In a plastic servo case, a hardened steel pin carries two gears above a moulded deck. One part has to anchor the pin's lower end in that deck.

Taking the deck's upper face as zero, in millimetres:
- The deck is 2 thick, of glass-filled PBT, and can be bored to suit. It must stay closed below.
- The pin is ground to 2.015 and goes in from above after the part is in place. It must not turn or work loose.
- The pin's lower end pushes sideways with up to 100 N as the gears stall one way and then the other.
- The lowest gear turns with its hub face, 6 across, at 0.25. It must rest on this part and never rub on the deck.
- Grease is present. 20,000 a year.

Pressed straight into the deck, the 2 mm pin would bear on the plastic with 100 N / (2 × 1.4 mm), about 36 MPa, reversing at every stall. A bush of 3.6 mm spreads that to 20 MPa.

It is turned from free-cutting brass, which also serves as a thrust face for a lightly loaded gear in grease. The outside is knurled to grip in the plastic.

The length is 1.6 mm: 1.4 mm in the deck, which leaves 0.6 mm of plastic closed below, and 0.2 mm standing proud. The gear can therefore sink 0.05 mm onto the brass and still keeps clear of the deck.

The bore is reamed to 2.00 mm, so the pin goes in 0.015 mm tight. A countersink 0.15 mm wide at the top guides it in, and 0.1 mm chamfers outside start the bush in its seat.

CAD program (FreeCAD, mm):

```python
"""Deck bush, from its lower end, which sits 1.4 below the deck's upper face."""

import FreeCAD as App
import Part
from FreeCAD import Vector

PIN_SEAT_D = 2
EDGE = 0.1
BUSH_D = 3.6
DECK_BUSH_L = 1.6
BUSH_MOUTH = 0.15
bore = PIN_SEAT_D
length = DECK_BUSH_L

# Knurled outside to grip in the plastic; its top face takes the gear's thrust
part = Part.makeCylinder(BUSH_D / 2, length)
part = part.makeChamfer(EDGE, [e for e in part.Edges if isinstance(e.Curve, Part.Circle)])
part = part.cut(Part.makeCylinder(bore / 2, length))
mouth = Part.makeCone(bore / 2, bore / 2 + BUSH_MOUTH, BUSH_MOUTH, Vector(0, 0, length - BUSH_MOUTH))
part = part.cut(mouth)

result = part
Part.show(result)
```
